This gear takes the torque of a servo motor into the two-stage reducer at a robot's shoulder. All positions are from the motor's face, along its shaft.

1. Motor shaft: 22 mm diameter, 45 mm long, with a 6 x 25 mm key centred at 24 mm and an M5 thread in its end. The motor's fixed spigot surrounds it up to 4 mm.
2. It drives two gears of 39 teeth, module 1.25, profile shift -0.3. They sit 33.75 mm to either side of the axis, with teeth from 87 to 99 mm. The stage ratio is 39:15.
3. The way in is 37.5 mm in diameter up to 60 mm, then 24.5 mm.
4. A lip seal for a 35 mm shaft sits from 6 to 13 mm.
5. Peak torque 10 N m, top speed 3,800 rpm, running in grease with frequent reversals.
6. 300 a year.

The ratio fixes 15 teeth. With so few, I shift the profile by +0.3 against undercut, which also matches the -0.3 of the mating gears. The tips are then 22 mm in diameter and pass the 24.5 mm bore with 1.25 mm all round. The teeth run from 86 to 100 mm, 1 mm past their partners at each end.

Gear and hub are one piece of 16MnCr5, turned, hobbed and case-hardened, so teeth and seal land are both hard. The bore and the seal land are then ground, because hardening distorts the bore and turning marks can carry grease past the lip. Behind the teeth, a neck of 16 mm diameter and 14 mm length gives the hob room to run out. With its 5.5 mm bore it sees about 13 MPa in torsion at 10 N m.

The hub is 35 mm outside, to suit the seal, and ends at 54 mm, before the bore narrows. Its keyway ends in a turned relief, because a slotting tool needs somewhere to break its chip. A long M5 screw from the tip pulls the gear against the shaft's end.

The part in build123d (millimetres):

```python
"""J2 input gear."""

import math
from collections import namedtuple
from build123d import *

OUTPUT_Y = 80
LEAD = 0.5
CLEARANCE = {3: 3.4, 4: 4.5, 5: 5.5, 6: 6.6, 8: 9, 10: 11, 14: 15.5, 16: 18}
ADD = Mode.ADD
CUT = Mode.SUBTRACT


def top(z, x=0, y=0):
    return Plane((x, y, z), (1, 0, 0), (0, 0, 1))


def polar(r, angle):
    return r * math.cos(math.radians(angle)), r * math.sin(math.radians(angle))


def corners(w, h):
    return [(w / 2, h / 2), (-w / 2, h / 2), (-w / 2, -h / 2), (w / 2, -h / 2)]


def outline(*points):
    """A closed sketch through (x, y) corners; a third number is the corner's radius."""
    with BuildSketch(mode=Mode.PRIVATE) as sketch:
        Polygon(*[p[:2] for p in points], align=None)
        for x, y, r in (p for p in points if len(p) > 2):
            fillet(sketch.vertices().sort_by_distance((x, y, 0))[0], r)
    face = sketch.sketch.face()
    return face if face.normal_at().Z > 0 else -face


def oblong(w, h, r, x=0, y=0):
    return outline(*[(x + u, y + v, r) if r else (x + u, y + v) for u, v in corners(w, h)])


def disc(d, x=0, y=0):
    return Face(Wire.make_circle(d / 2, top(0, x, y)))


def pad(sketch, plane, height, mode=ADD, draft=0):
    """Extrudes a sketch from a work plane; a negative height goes into it."""
    return extrude(plane * sketch, abs(height), dir=plane.z_dir * math.copysign(1, height), taper=draft, mode=mode)


def spin(profile, plane=Plane.XY, mode=ADD):
    """Revolves (diameter, height) corners about the plane's normal; a third number is the corner's radius."""
    half = Plane(plane.origin, plane.x_dir, -plane.y_dir) * outline(*[(p[0] / 2, *p[1:]) for p in profile])
    return revolve(half, Axis(plane.origin, plane.z_dir), mode=mode)


def rod(d, start, end, plane=Plane.XY, mode=ADD, bore=0):
    return spin([(bore, start), (d, start), (d, end), (bore, end)], plane, mode)


def chamfered(*profile):
    """A turned profile of (diameter, height) corners; a third number is the corner's chamfer."""
    out = []
    for before, here, after in zip(profile[-1:] + profile[:-1], profile, profile[1:] + profile[:1]):
        if len(here) == 2:
            out.append(here)
            continue
        for other in (before, after):
            share = here[2] / math.hypot((other[0] - here[0]) / 2, other[1] - here[1])
            out.append((here[0] + (other[0] - here[0]) * share, here[1] + (other[1] - here[1]) * share))
    return out


def keyway_top(key, d):
    return d / 2 + key[0] - key[2] + 0.2


def keyway(key, d, start, end):
    """The groove for that key in a hub."""
    pad(oblong(keyway_top(key, d), key[0], 0, keyway_top(key, d) / 2), top(start), end - start, CUT)


def flank(module, teeth, backlash, over, shift=0):
    """(radius, half angle) along one flank of a 20 degree involute tooth, from root to tip."""
    pitch = module * teeth / 2
    base, root, tip = pitch * math.cos(math.radians(20)), pitch + (shift - 1.25) * module, pitch + (shift + 1) * module + over
    roll = lambda r: math.tan(a := math.acos(min(base / r, 1))) - a
    low = max(base, root)
    radii = [root] * (root < base) + [low + (tip - low) * k / 4 for k in range(5)]
    thick = module * (math.pi / 2 + 2 * shift * math.tan(math.radians(20))) - backlash
    return [(r, math.degrees(thick / (2 * pitch) + roll(pitch) - roll(r))) for r in radii]


def spur(module, teeth, backlash, shift, over=0):
    """The outline of a spur gear, one tooth on +x; over: how far the flanks run past the blank."""
    side, edges = flank(module, teeth, backlash, over, shift), []
    for k in range(teeth):
        mid, step = 360 * k / teeth, 360 / teeth
        up, down = ([Vector(polar(r, mid + way * a)) for r, a in side[::-way]] for way in (-1, 1))
        land = Edge.make_three_point_arc(up[-1], polar(side[-1][0], mid), down[0])
        root = Edge.make_three_point_arc(down[-1], polar(side[0][0], mid + step / 2), polar(side[0][0], mid + step - side[0][1]))
        edges += [Edge.make_spline(up), land, Edge.make_spline(down), root]
    return Face(Wire(edges))


Cycloid = namedtuple("Cycloid", "output pilot flange depths case_circle case_screw out_circle out_screw dowel module")
RV40 = Cycloid(140, 160, 190, (8, 24, 48, 72, 76), 175, 8, 100, 14, 8, 1.25)
PINION_TEETH = 15
GEAR_FACE, GEAR_SUNK, BACKLASH, SHIFT = 12, 3, 0.06, 0.3
MAIN_SHAFT = 22
MAIN_SHAFT_LENGTH = 45
MAIN_KEY = (6, 25, 3.5)
INPUT_SLEEVE = 35
J2_MOTOR_Y = -22  # J2 motor face
J3_MOTOR_Y = -50
SLEEVE_START, SLEEVE_END = 5, 54
J2_GEAR_TIP, J3_GEAR_TIP = (OUTPUT_Y - y - GEAR_SUNK + 1 for y in (J2_MOTOR_Y, J3_MOTOR_Y))
GEAR_SCREW, TEETH_LENGTH, HOB_ROOM, KEYWAY_END = 5, GEAR_FACE + 2, 14, MAIN_SHAFT_LENGTH - 4
KEYWAY_RELIEF = (2 * keyway_top(MAIN_KEY, MAIN_SHAFT) + 0.8, KEYWAY_END - 3, KEYWAY_END + 1)  # run-out for the slotting tool


def input_gear_profile(rv, tip, grind=0):
    """The blank. grind: stock on the bore and on the land that the seal runs on."""
    outside, neck, teeth = rv.module * (PINION_TEETH + 2 + 2 * SHIFT), rv.module * (PINION_TEETH - 2.5 + 2 * SHIFT) - 0.4, tip - TEETH_LENGTH
    return chamfered((MAIN_SHAFT - 2 * grind, SLEEVE_START, LEAD + grind), (INPUT_SLEEVE + 2 * grind, SLEEVE_START, 1), (INPUT_SLEEVE + 2 * grind, SLEEVE_END, 1.5), (outside, SLEEVE_END), (outside, teeth - HOB_ROOM), (neck, teeth - HOB_ROOM),
                     (neck, teeth), (outside, teeth), (outside, tip, LEAD), (CLEARANCE[GEAR_SCREW], tip), (CLEARANCE[GEAR_SCREW], MAIN_SHAFT_LENGTH), (MAIN_SHAFT - 2 * grind, MAIN_SHAFT_LENGTH))


rv = RV40
tip = J2_GEAR_TIP

with BuildPart() as gear:
    spin(input_gear_profile(rv, tip))
    gaps = (disc(INPUT_SLEEVE) - spur(rv.module, PINION_TEETH, BACKLASH, SHIFT, 0.1)).face()
    pad(gaps, top(tip - TEETH_LENGTH), TEETH_LENGTH, CUT)
    rod(*KEYWAY_RELIEF, mode=CUT)
    keyway(MAIN_KEY, MAIN_SHAFT, SLEEVE_START, KEYWAY_END)

result = gear.part
```
